Mount a 200 W servo motor, shaft down, on the deck of a robot's arm so that it can be shifted to tension its belt.

The datum is the motor's axis at the deck, with x along the arm. The motor has a 60 mm square flange 7 mm thick, a Ø50 spigot 3 mm high and four M5 clearance holes on a Ø70 circle, at 45°. Its mounting face must be 6 mm above the deck. The pulley on its shaft is 32 mm across its flanges and must pass through with the motor. The deck has M5 threads at (±22, ±41), and a cover limits the width to about 100 mm. The belt pulls with about 60 N, 27 mm below the deck. Adjustment: ±2 mm along x. Dry indoor air. Build rate: 400 a year.

With 6 mm between deck and motor, a flat plate is enough. The motor's screws go in from above and must hold in those 6 mm. An M5 × 12 leaves 5 mm of thread engaged after the flange, one diameter, so I choose S235 steel over aluminium.

The outline, 64 by 98 mm with R4 corners, is cut by laser. A laser edge is not good enough to centre the motor, so stock is left in the Ø50 hole and it is bored. The hole goes right through, and the 32 mm pulley passes with 9 mm to spare all round.

Four slots, 5.5 mm wide with 4 mm between end centres, give ±2 mm and keep 5.25 mm of metal to the edges. At y = ±41 their 10 mm washers clear the motor's side by 6 mm, so a key reaches them with the motor in place. The plate is zinc plated, with threads and seat masked.

The model, in build123d:

```python
"""Roll plate."""

import math
from typing import NamedTuple
from build123d import *

UP, DOWN = (0, 0, 1), (0, 0, -1)
UNDER = (Align.CENTER, Align.CENTER, Align.MAX)
PITCH = {3: 0.5, 4: 0.7, 5: 0.8, 6: 1, 10: 1.5, 16: 2} | {8: 1, 14: 1, 17: 1, 20: 1, 28: 1, 32: 1.5}  # screws, and the fine threads of fittings
CLEAR = {3: 3.4, 4: 4.5, 5: 5.5, 6: 6.6, 10: 11}


class Holes(NamedTuple):
    """Like holes, given by their mouths. A blind thread is drilled three pitches deeper."""
    kind: str  # "drill", "tap" or "ream"
    size: float
    places: list
    depth: float
    way: tuple = DOWN
    through: bool = False
    bore: tuple = None  # counterbore: diameter, depth
    sink: float = 0  # countersink diameter
    relief: tuple = None  # between a counterbore and its thread: diameter, depth

    @property
    def core(self):
        return round(self.size - PITCH[self.size], 1)

    @property
    def drilled(self):
        return self.depth if self.through else self.depth + {"tap": 3 * PITCH.get(self.size, 0), "ream": 1, "drill": 0}[self.kind]


def polar(r, angle, z=0, x=0):
    return (x + r * math.cos(math.radians(angle)), r * math.sin(math.radians(angle)), z)


def circle(d, count, z=0, start=0, x=0):
    return [polar(d / 2, start + 360 * k / count, z, x) for k in range(count)]


def pairs(xs, y, z=0):
    return [(x, side * y, z) for x in xs for side in (-1, 1)]


class Motor(NamedTuple):
    square: float
    length: float
    spigot: float
    circle: float
    screw: float
    shaft: float
    shaft_l: float
    key: float
    key_l: float
    brake: float = 0  # N m
    coil: float = 0  # W

    def bolts(self, z=0, x=0):
        return circle(self.circle, 4, z, 45, x)

    @property
    def keyway(self):  # DIN 6885, from the axis to the hub's groove floor
        return self.shaft / 2 + self.key / 2 - 0.2


SERVO_200 = Motor(60, 100, 50, 70, 5, 14, 30, 5, 20, brake=1.3, coil=7)  # the plate doesn't depend on the brake's values
PLATE_T = 6
PLATE_TRAVEL, PLATE_R = 4, 4
ROLL_PLATE, ROLL_SLOTS = (64, 98), pairs((-22, 22), 41)
PLATE_MOTOR = Holes("tap", SERVO_200.screw, SERVO_200.bolts(PLATE_T), PLATE_T, DOWN, True)


def mouths(holes, sunk=0):
    """Where each hole begins, with -z along it."""
    return [Plane(Vector(p) + Vector(holes.way) * sunk, z_dir=-Vector(holes.way)).location for p in holes.places]


def drill(*sets):
    for holes in sets:
        with Locations(*mouths(holes)):
            Cylinder(holes.size / 2, holes.depth if holes.kind == "tap" else holes.drilled, align=UNDER, mode=Mode.SUBTRACT)
            if holes.kind == "tap" and not holes.through:
                Cylinder(holes.core / 2, holes.drilled, align=UNDER, mode=Mode.SUBTRACT)
            if holes.bore:
                Cylinder(holes.bore[0] / 2, holes.bore[1], align=UNDER, mode=Mode.SUBTRACT)
            if holes.relief:
                Cylinder(holes.relief[0] / 2, holes.bore[1] + holes.relief[1], align=UNDER, mode=Mode.SUBTRACT)
            if holes.sink:
                Cone(0, holes.sink / 2, holes.sink / 2, align=UNDER, mode=Mode.SUBTRACT)


def slots(places, travel, width):
    with BuildSketch() as row:
        with Locations(*places):
            SlotCenterToCenter(travel, width)
    return row.sketch


with BuildPart() as plate:
    with BuildSketch():
        RectangleRounded(*ROLL_PLATE, PLATE_R)
        Circle(SERVO_200.spigot / 2, mode=Mode.SUBTRACT)
    extrude(amount=PLATE_T)
    extrude(slots(ROLL_SLOTS, PLATE_TRAVEL, CLEAR[5]), PLATE_T, UP, mode=Mode.SUBTRACT)
    drill(PLATE_MOTOR)

result = plate.part
```
